A toy robot's foot needs an upper that joins the leg to a sole full of machinery, 400,000 a year. From the floor under the ankle: the sole's rim is at 4.5 mm; its open-topped seats hold 2 mm axles 24 mm behind at 11 mm height and 36 mm ahead at 5 mm, 2 mm gear pins 4 and 14 mm behind at 11 mm, and a motor 6 mm ahead with its flat top at 18.6 mm. Two 2.6 x 8 mm screws come up through the sole, 13.9 mm left and 25 mm ahead, and 14 mm right and 11 mm behind, in sockets 4.4 mm wide and 1.2 mm deep with their mouths at 6.5 mm. The leg's 5 mm pegs point inward at 20 mm height, from shoulders 22.5 mm either side to tips at 17.6; a link 5.4 x 3 mm with a 3 mm cross pin 6.2 mm long stands 7 mm behind at 20 mm, pressing with 13 N, and a 7 mm spring of 9 N stands 10 mm ahead at 22.5 mm; both may lean 16°. The motor's 1 mm leads and 5.8 x 4.5 mm plug come out at the top, and the foot carries 50 N.

The sole's seats are open upward, so the upper has to be their lid. Ribs 1.1 mm thick come down on motor and pins. Those over the axles run along them and on into the shoe's sides, because they carry the robot.

I mould it in black ABS, 1.6 mm thick, 88.5 mm long and reaching 33 mm above the floor, so that it hides the motor and the 22 mm roller that the rear axle carries. The ankle bores are the only undercuts; a slide on each side forms them, in flat pads 22.3 mm from the middle.

Link and spring stand in closed wells that flare by 16°, so neither touches the rim when the leg is forced. The link's well has a narrow seat for its cross pin.

A 4.9 x 6.3 mm window passes the plug. It runs into a 0.9 mm slot that grips the 1 mm leads, so a tug doesn't reach the motor.

CAD program (build123d, mm):

```python
"""Shoe."""

import math
from bisect import bisect
from functools import cache
from itertools import accumulate
from build123d import *

WALL = 1.6
RIB = 1.1
DRAFT = 1  # degrees
BORE_DRAFT = 0.6  # degrees, on bosses, ribs and wells
PLAY = 0.2  # running fits between mouldings, on the diameter; all are greased
OUTER, INNER = 1, -1
SHELL_SCREW = dict(d=2.6, length=8, head=4.9, high=2.1, pilot=2, clear=2.9, boss=5.2)
SPIGOT, SPIGOT_H = 4.2, 1.2  # on each shell boss, locates the two halves
ANKLE_Z = 20
LEVEL_Y = 7  # the levelling link lies this far behind hip and ankle
MODULE = 0.5
PINION = 10
WHEEL = 30
FACE, PINION_FACE, STAGE_STEP, PIN_D = 2, 2.9, 2.6, 2
CENTRES = MODULE * (PINION + WHEEL) / 2
FIRST_GEAR_X = 11.6
GEAR_XS = [FIRST_GEAR_X - k * STAGE_STEP for k in range(3)]
OUTPUT_X = GEAR_XS[2] + PINION_FACE - STAGE_STEP
TREAD_D = 22
AXLE_Y, AXLE_Z = 24, TREAD_D / 2
FOOT_AXES = [(AXLE_Y - k * CENTRES, AXLE_Z) for k in (3, 2, 1, 0)]  # motor, two gears, roller
ROLLER_X = OUTPUT_X + STAGE_STEP
TOE_ROLLER_D, TOE_ROLLER_W, TOE_ROLLER_Y = 10, 12.4, -36
GEAR_PINS = [(*FOOT_AXES[1], 10.3, 8, 11.4, 16.7), (*FOOT_AXES[2], 6.1, 12, 8.8, 16.9)]  # y, z, start, length, faces of its two posts
AXLES = [(*FOOT_AXES[3], -13.5, 30, -9.4, 14.3), (TOE_ROLLER_Y, TOE_ROLLER_D / 2, -12, 24, -6.4, 6.4)]  # the same
FOOT_CRADLE_XS = (-10, 7)
SOLE_T, SOLE_SCREWS, SOLE_SEAM = 1.3, [(13.9, -25), (-14, 11)], 6.5
ANKLE_PEG, ANKLE_FACE, ANKLE_IN = 5, 22.3, 17.6
SEATED = 0.14  # the bores of hip, ankle and link lie so far off their pins, the way that the spring seats them: their play, and a part of the linkage's give
LINK_T = 3
LINK_W = 5.4
TRUNNION = (3, 6.2)  # across and over both ends: a pin through the link's foot, which slots in the shoe's well guide
ANKLE_SPRING = dict(wire=0.7, outer=7, coils=8, free=27, fitted=19.5)  # 9 N
SPRING_Y = -10
SPRING_Z = 22.5
WELL_FLARE, WELL_TOP = 16, 34  # degrees; the shoe's wells for spring and link leave room for the leg's swing, with its play and give
SOLE_TOP = 4.5
SHOE_HOLE = (-9.9, -5, 1.5, 7.8)  # x from and to, y from and to: a keyhole that the motor's plug passes
GRIP_X, GRIP_Y, WIRE_GRIP = -7.45, -0.6, 0.9  # its slot grips the leads there
SHOE_SEAM = (0.6, 0.2)  # the line down its middle, wide and deep; it is a groove in one moulding
SHOE = [(-49, -21.6, 21.6, 20.6, 3), (-18, -21.8, 21.8, 22, 3.1), (0, -21.8, 21.8, 23.8, 3.3), (12, -21.7, 21.7, 23.3, 3.1), (39.5, -21.3, 21.3, 22.3, 2.9)]
SHOE_ENDS = ((23, 2.35), (19, 2.5))
INSTEP, INSTEP_Z, INSTEP_END = [(y, -15, 15, 12, 2.8) for y in (-24, 0, 23)], 21, (13, 3)
MOTOR_FLATS = 15.1


def along(at, way, distance):
    return Vector(at) + Vector(way) * distance


def peg(at, way, d, length, draft=0.0):
    """A round pin of diameter d at its start; it narrows by the draft, or widens if that is negative."""
    plane = Plane(origin=at, z_dir=way)
    if not draft:
        return Solid.make_cylinder(d / 2, length, plane)
    return Solid.make_cone(d / 2, d / 2 - length * math.tan(math.radians(draft)), length, plane)


def block(x0, x1, y0, y1, z0, z1):
    return Solid.make_box(abs(x1 - x0), abs(y1 - y0), abs(z1 - z0), Plane((min(x0, x1), min(y0, y1), min(z0, z1))))


def corners(u0, u1, v0, v1):
    return [(u0, v0), (u1, v0), (u1, v1), (u0, v1)]


def grown(points, by):
    """The closed outline moved outward."""
    turn = math.copysign(1, sum(a[0] * b[1] - a[1] * b[0] for a, b in zip(points, points[1:] + points[:1])))
    out = []
    for a, p, b in zip(points[-1:] + points, points, points[1:] + points[:1]):
        s, t = (Vector(p) - Vector(a)).normalized(), (Vector(b) - Vector(p)).normalized()
        move = (s + t) * (turn * by / (1 + s.dot(t)))
        out.append((p[0] + move.Y, p[1] - move.X))
    return out


def outline(points, plane, level, smooth=False):
    spots = [plane.from_local_coords((u, v, level)) for u, v in points]
    return Wire([Edge.make_spline(spots, periodic=True)]) if smooth else Wire.make_polygon(spots)


def prism(points, plane, start, end, draft=0.0, grow=0.0, smooth=False):
    """An outline on the plane, drawn out from start to end; it narrows by the draft on the way."""
    first = outline(grown(points, grow), plane, start, smooth)
    if not draft:
        return Solid.extrude(Face(first), plane.z_dir * (end - start))
    last = grown(points, grow - abs(end - start) * math.tan(math.radians(draft)))
    if smooth:
        return Solid.make_loft([first, outline(last, plane, end, smooth)], ruled=True)
    low, high = ([plane.from_local_coords((u, v, w)) for u, v in ring] for ring, w in ((grown(points, grow), start), (last, end)))
    sides = [Face(Wire.make_polygon([low[k - 1], low[k], high[k], high[k - 1]])) for k in range(len(low))]
    return Solid(Shell([Face(first), Face(Wire.make_polygon(high)), *sides])).fix()


def drawn(sketch, plane, start, end, draft=0.0):
    """A sketch of lines and arcs on the plane, drawn out from start to end; it narrows by the draft."""
    face = (plane.offset(start) * sketch.face())
    way = plane.z_dir * (end - start)
    if face.normal_at().dot(way) < 0:
        face = -face
    return Solid.extrude_taper(face, way, draft) if draft else Solid.extrude(face, way)


def slot(a, b, width):
    with BuildSketch() as shape:
        SlotCenterPoint(((a[0] + b[0]) / 2, (a[1] + b[1]) / 2), b, width)
    return shape.sketch


def section(row, place, past, lean, steps=14):
    """Half of a superellipse that stands on the seam and leans in from it for draft."""
    u, v0, v1, high, n0, n1 = row
    mid, half, high = (v0 + v1) / 2, (v1 - v0) / 2, high + past
    lean = min(lean * high, 0.5 * half)
    fine = []
    for k in range(401):
        t, power = k * math.pi / 400, 2 / (n1 if k < 200 else n0)
        rise = math.sin(t) ** power if 0 < k < 400 else 0
        fine.append((mid + (half - lean * rise) * math.copysign(abs(math.cos(t)) ** power, math.cos(t)), high * rise - past))
    run = [0, *accumulate(math.dist(a, b) for a, b in zip(fine, fine[1:]))]
    points = [fine[0]]
    for k in range(1, steps):
        i = bisect(run, s := run[-1] * k / steps) - 1
        points.append([a + (b - a) * (s - run[i]) / (run[i + 1] - run[i]) for a, b in zip(fine[i], fine[i + 1])])
    points = [place(u, v, w) for v, w in (*points, fine[-1])]
    ways = [(place(u, -lean, way * high) - place(u, 0, 0)).normalized() * (run[-1] / steps) for way in (1, -1)]
    return Wire([Edge.make_spline(points, ways, parameters=list(range(steps + 1)), scale=False)])


def laid(rows, grow, ends, count):
    """The rows moved out by grow, with their ends closed, at even steps on curves that never overshoot.
    An end is (depth, fullness) of its dome, or None if it is cut square."""
    rows = [[*r[:4], *(r[4] if isinstance(r[4], tuple) else (r[4], r[4]))] for r in rows]
    for k, way, end in ((0, 1, ends[0]), (-1, -1, ends[1])):
        rows[k][0] += way * end[0] if end else 0
    near = [(rows[max(k - 1, 0)], rows[min(k + 1, len(rows) - 1)]) for k in range(len(rows))]
    rows = [[r[0], *(r[i] + way * grow * math.hypot(1, (b[i] - a[i]) / (b[0] - a[0])) for i, way in ((1, -1), (2, 1), (3, 1))), *r[4:]] for r, (a, b) in zip(rows, near)]
    for way, end in ((1, ends[0]), (-1, ends[1])):
        if end:
            (u, v0, v1, high, *full), rest = (rows[0], rows) if way > 0 else (rows[-1], rows[::-1])
            mid, depth = (v0 + v1) / 2, end[0] + grow
            dome = [[u - way * depth * (1 - f ** end[1]) ** (1 / end[1]), mid + (v0 - mid) * f, mid + (v1 - mid) * f, high * f, *full] for f in (0.16, 0.3, 0.45, 0.6, 0.72, 0.82, 0.9, 0.96)]
            rows = (dome + rest)[::way]
    steps = [math.hypot(b[0] - a[0], max(abs(q - p) for p, q in zip(a[1:3], b[1:3]))) for a, b in zip(rows, rows[1:])]
    rates = [[(q - p) / h for p, q in zip(a, b)] for a, b, h in zip(rows, rows[1:], steps)]
    slopes = [rates[0], *([2 * p * q / (p + q) if p * q > 0 else 0 for p, q in zip(a, b)] for a, b in zip(rates, rates[1:])), rates[-1]]
    out = []
    for i in range(count):
        s, k = i * sum(steps) / (count - 1), 0
        while k < len(steps) - 1 and s > steps[k]:
            s, k = s - steps[k], k + 1
        t, h = s / steps[k], steps[k]
        out.append([(1 + 2 * t) * (1 - t) ** 2 * a + t * (1 - t) ** 2 * h * p + t * t * (3 - 2 * t) * b + t * t * (t - 1) * h * q
                    for a, b, p, q in zip(rows[k], rows[k + 1], slopes[k], slopes[k + 1])])
    return out


def hull(rows, place, grow=0.0, ends=(None, None), past=1.5, count=16):
    """One side of a sculpted body, lofted through its rows and grown by so much. It reaches a little past its seam."""
    rows, past = laid(rows, grow, ends, count), past - grow / 8
    near = [(rows[max(k - 1, 0)], rows[min(k + 1, len(rows) - 1)]) for k in range(len(rows))]
    steep = [min(math.hypot(1, max(abs(b[1] - a[1]), abs(b[2] - a[2])) / (b[0] - a[0])), 4) for a, b in near]
    skin = Shell.make_loft([section(r, place, past, math.tan(math.radians(DRAFT)) * s) for r, s in zip(rows, steep)]).face()
    edges = skin.edges().sort_by(lambda e: (e @ 0.5).dot(place(0, 0, 1) - place(0, 0, 0)))
    chords = [Edge.make_line(e @ 0, e @ 1) for e in edges[2:]]
    return Solid(Shell([skin, Face(Wire([*edges[:2], *chords])), *(Face(Wire([e, chord])) for e, chord in zip(edges[2:], chords))])).fix()


def surface(shape, at, way):
    """Where a line that comes in against this way first meets the shape."""
    return max((p for p, _ in shape.find_intersection_points(Axis(at, way))), key=lambda p: p.dot(Vector(way)))


def solid(shape):
    return max(shape.solids(), key=lambda s: s.volume)


def common(shape, *others):
    for other in others:
        shape = Compound((shape & other).solids())
    return shape


def beyond(plane, level, way):
    """All that lies on one side of a level over the plane."""
    return prism(corners(-300, 300, -300, 300), plane, level, level + way * 300)


def on_x(axis, x):
    return Vector(x, *axis)


def x_peg(axis, start, end, d, draft=0.0):
    """A pin along x through (y, z)."""
    return peg(on_x(axis, start), (math.copysign(1, end - start), 0, 0), d, abs(end - start), draft)


def z_rib(x0, x1, y0, y1, start, end, draft=-BORE_DRAFT):
    return prism(corners(x0, x1, y0, y1), Plane.XY, start, end, draft)


def boss(at, way, screw=SHELL_SCREW, length=45):
    return peg(at, way, screw["boss"], length, -BORE_DRAFT)


def spigot(at, way):
    return peg(along(at, way, 0.5), -Vector(way), SPIGOT, SPIGOT_H + 0.5)


def pilot(at, way, depth, screw=SHELL_SCREW):
    return peg(along(at, way, -2), way, screw["pilot"] + 0.05, depth + 2, BORE_DRAFT)


def depth_to(room, at, way):
    """How deep a pilot hole may go: nearly to the wall."""
    return min((surface(room, at, way) - Vector(at)).length - 0.5, 19)


@cache
def shoe_body(grow):
    with BuildPart() as shoe:
        add(hull(SHOE, lambda y, x, high: Vector(x, y, SOLE_TOP + high), grow, SHOE_ENDS, past=1, count=29))
        add(hull(INSTEP, lambda y, x, high: Vector(x, y, INSTEP_Z + high), grow, (INSTEP_END, INSTEP_END), past=1, count=21))
    return shoe.part


UP = (0, 0, 1)
SOLE_SCREW_SEAM = [(x, y, SOLE_SEAM) for x, y in SOLE_SCREWS]


def ankle_hole(half, grow=0.0):
    return x_peg((0, ANKLE_Z - SEATED), half * (ANKLE_IN - 1.4 - grow), half * 40, ANKLE_PEG + 0.12 + 2 * grow, -BORE_DRAFT)


def ankle_pad(half):
    """A flat on the shoe's side, for the leg's peg."""
    face = drawn(slot((0, 0), (0, ANKLE_Z), ANKLE_PEG + 3.6), Plane.YZ, half * 18.5, half * 24, 2)
    return common(face, z_rib(-ANKLE_FACE - 0.2, ANKLE_FACE + 0.2, -10, 10, 0, 30, BORE_DRAFT))


def keyhole(grow=0.0):
    (x0, x1, y0, y1), grip = SHOE_HOLE, WIRE_GRIP / 2 + grow
    return block(x0 - grow, x1 + grow, y0 - grow, y1 + grow, 28, WELL_TOP) + block(GRIP_X - grip, GRIP_X + grip, GRIP_Y - 1.2 - grow, y0, 28, WELL_TOP)


def link_well(grow=0.0):
    r, z, lean = (LINK_W + PLAY) / 2 + grow, ANKLE_Z + SEATED, math.radians(WELL_FLARE)
    low, high = (r * math.cos(lean), z - r * math.sin(lean)), (r / math.cos(lean) + (WELL_TOP - z) * math.tan(lean), WELL_TOP)
    with BuildSketch() as well:
        with Locations((LEVEL_Y, z)):
            Circle(r)
        Polygon(*((LEVEL_Y + y, level) for y, level in (low, high, (-high[0], high[1]), (-low[0], low[1]))), align=None)
    (d, long), half = TRUNNION, LINK_T / 2 + PLAY + grow
    seat = drawn(slot((LEVEL_Y, z), (LEVEL_Y, z + 1), d + PLAY + 2 * grow), Plane.YZ, -long, long) + z_rib(-long, long, LEVEL_Y - (d + PLAY) / 2 - grow, LEVEL_Y + (d + PLAY) / 2 + grow, z + 0.5, WELL_TOP)
    reach = long / 2 + PLAY + grow
    return common(drawn(well.sketch, Plane.YZ, -long, long), z_rib(-half, half, -10, 25, z - r - 1, WELL_TOP)) + common(seat, z_rib(-reach, reach, -10, 25, z - r - 1, WELL_TOP))


def spring_well(grow=0.0):
    return peg((0, SPRING_Y, SPRING_Z - grow), UP, ANKLE_SPRING["outer"] + 0.3 + 1.6 * grow, WELL_TOP - SPRING_Z + grow, -WELL_FLARE)


def pin_ribs():
    """Ribs of the shoe that close the pins' seats. Those on the axles carry the robot: they lie along them, and run on into the shoe's sides."""
    spans = [(y, z, span) for y, z, start, _, inner, outer in GEAR_PINS for span in ((start - 1, inner - 0.3), (outer + 0.3, 23))]
    spans += [(y, z, span) for (y, z, _, _, inner, _), outer in zip(AXLES, (ROLLER_X + FACE + 0.3, TOE_ROLLER_W / 2 + 0.2)) for span in ((-23, inner - 0.3), (outer + 0.3, 23))]
    return [z_rib(*span, y - RIB / 2, y + RIB / 2, z + PIN_D / 2 + 0.02, 36) for y, z, span in spans]


@cache
def make_shoe():
    (motor_y, motor_z), (seam, deep) = FOOT_AXES[0], SHOE_SEAM
    with BuildPart() as room:
        add(shoe_body(-WALL))
        add([boss(at, UP) for at in SOLE_SCREW_SEAM], mode=Mode.SUBTRACT)
        add([z_rib(x - RIB / 2, x + RIB / 2, motor_y - 4, motor_y + 3, motor_z + MOTOR_FLATS / 2 + 0.02, 36) for x in FOOT_CRADLE_XS], mode=Mode.SUBTRACT)  # on the motor
        add(pin_ribs(), mode=Mode.SUBTRACT)
        add([link_well(SOLE_T), spring_well(SOLE_T)], mode=Mode.SUBTRACT)
    with BuildPart() as shoe:
        add(shoe_body(0))
        add(block(-seam / 2, seam / 2, -60, 60, 0, WELL_TOP) - shoe_body(-deep), mode=Mode.SUBTRACT)
        add([ankle_pad(half) for half in (OUTER, INNER)])
        add(room.part, mode=Mode.SUBTRACT)
        add(beyond(Plane.XY, SOLE_TOP, -1), mode=Mode.SUBTRACT)
        add([ankle_hole(half) for half in (OUTER, INNER)], mode=Mode.SUBTRACT)
        add([spigot(at, UP) for at in SOLE_SCREW_SEAM])
        add([pilot(at, UP, depth_to(shoe_body(-WALL), at, UP) - 1) for at in SOLE_SCREW_SEAM], mode=Mode.SUBTRACT)
        add([link_well(), spring_well(), keyhole()], mode=Mode.SUBTRACT)
    return solid(shoe.part)


result = make_shoe()
```
